A motor's power connector box parts on a slope of 38°, and the joint must stay tight against coolant spray at motor heat. Seen square to the joint, with x up the slope, the outline runs from x = -54.6 to 44.4 and is 72 mm wide, the corners at the low end cut off. The wall is about 3.5 mm thick. Four metal pads, about 10.7 x 5.4 mm, centred on the hood's face at x = -24.1 and 8.9, y = ±32.8, hold the faces 1.2 mm apart; the hood's screws pass through them, and bosses behind them reach in to about 26.5 mm from the middle. 3,000 boxes are built a year.

Water can follow a screw down its hole, so the seal has to run inside the four screws. The gasket follows the wall as a strip 3.3 mm wide along the sides, and at each screw it steps inward over the boss.

Notches there let the metal pads stand through, with 0.4 mm of room for the rubber to spread. They are a little longer than the pads because the pads rise upright through a sloping gap. A band 3 mm wide remains between each notch and the inner edge; it narrows to 2.2 mm at the notch's corner toward the low end, where the inner edge slants back to the wall.

The sheet is 1.5 mm FKM, which the pads let close to 1.2 mm, a squeeze of a fifth. A flat outline like this comes off a steel-rule die in one stroke.

CAD program (build123d, mm):

```python
"""Hood gasket."""

from math import copysign, cos, radians, tan
from build123d import *

BOX_FRONT = 35
BOX_REAR = -43
BOX_HALF = 36
BOX_CORNER = 6
BOX_CORNER_R = 2
JOINT_SLOPE = 38
BOX_WALL = 3.5
GASKET_T, GASKET_GAP, GASKET_PLAY = 1.5, 1.2, 0.4  # free, squeezed to its stops, and its room to spread
STOP_PAD = (8.4, 5.4, 2)  # the hood lies on four of these: length, width, corner
HOOD_SCREWS, HOOD_SCREW_Y = (-19, 7), 32.3
HOOD_BOSS_R = 5.6


def outline(points, plane=Plane.XY):
    """A polygon; a third number rounds that corner."""
    with BuildSketch(plane) as shape:
        Polygon(*[p[:2] for p in points], align=None)
        for radius in {p[2] for p in points if len(p) > 2}:
            corners = [Vector(p[:2]) for p in points if p[2:] == (radius,)]
            fillet([v for v in shape.vertices() if any((Vector(v) - c).length < 1e-4 for c in corners)], radius)
    return shape.sketch


SLOPE = tan(radians(JOINT_SLOPE))
STRETCH = 1 / cos(radians(JOINT_SLOPE))
HOOD_HOLES = [(x, side * HOOD_SCREW_Y) for x in HOOD_SCREWS for side in (1, -1)]
STOP_PADS = [(x, y + copysign(0.5, y)) for x, y in HOOD_HOLES]


def box_plan(inset=0, plane=Plane.XY, stretch=1):
    """The box seen from above; stretched, it lies on the sloping joint."""
    front, rear, half = BOX_FRONT - inset, BOX_REAR + inset, BOX_HALF - inset
    side = [(rear, half - BOX_CORNER, BOX_CORNER_R), (rear + BOX_CORNER, half, BOX_CORNER_R), (front, half, BOX_CORNER_R)]
    return outline([(x * stretch, -y, r) for x, y, r in side] + [(x * stretch, y, r) for x, y, r in reversed(side)], plane)


def base_room(inset, plane=Plane.XY, stretch=1):
    """The inside of the base, which steps round the four screw bosses."""
    front, rear, half = BOX_FRONT - inset, BOX_REAR + inset, BOX_HALF - inset
    boss = HOOD_SCREW_Y - HOOD_BOSS_R - inset + BOX_WALL
    side = [(rear, half - BOX_CORNER, 2), (rear + BOX_CORNER, half, 2)]
    for x in HOOD_SCREWS:
        side += [(x - HOOD_BOSS_R - 3, half, 2), (x - HOOD_BOSS_R + 1.5, boss, 3), (x + HOOD_BOSS_R - 1.5, boss, 3), (x + HOOD_BOSS_R + 3, half, 2)]
    side.append((front, half, 2))
    return outline([(x * stretch, -y, r) for x, y, r in side] + [(x * stretch, y, r) for x, y, r in reversed(side)], plane)


def hood_gasket_shape():
    """It runs inside the screws; the stop pads stand in its notches."""
    length, width, corner = STOP_PAD
    shear = GASKET_GAP * SLOPE
    with BuildSketch() as gasket:
        add(box_plan(0.2, stretch=STRETCH))
        add(base_room(BOX_WALL, stretch=STRETCH), mode=Mode.SUBTRACT)
        with Locations(*[(x * STRETCH - shear / 2, y + copysign(width / 2, y)) for x, y in STOP_PADS]):
            RectangleRounded(length * STRETCH + shear + 2 * GASKET_PLAY, 2 * (width + GASKET_PLAY), corner + 2 * GASKET_PLAY, mode=Mode.SUBTRACT)
    return gasket.sketch


with BuildPart() as gasket:
    extrude(hood_gasket_shape(), amount=GASKET_T)

result = gasket.part
```
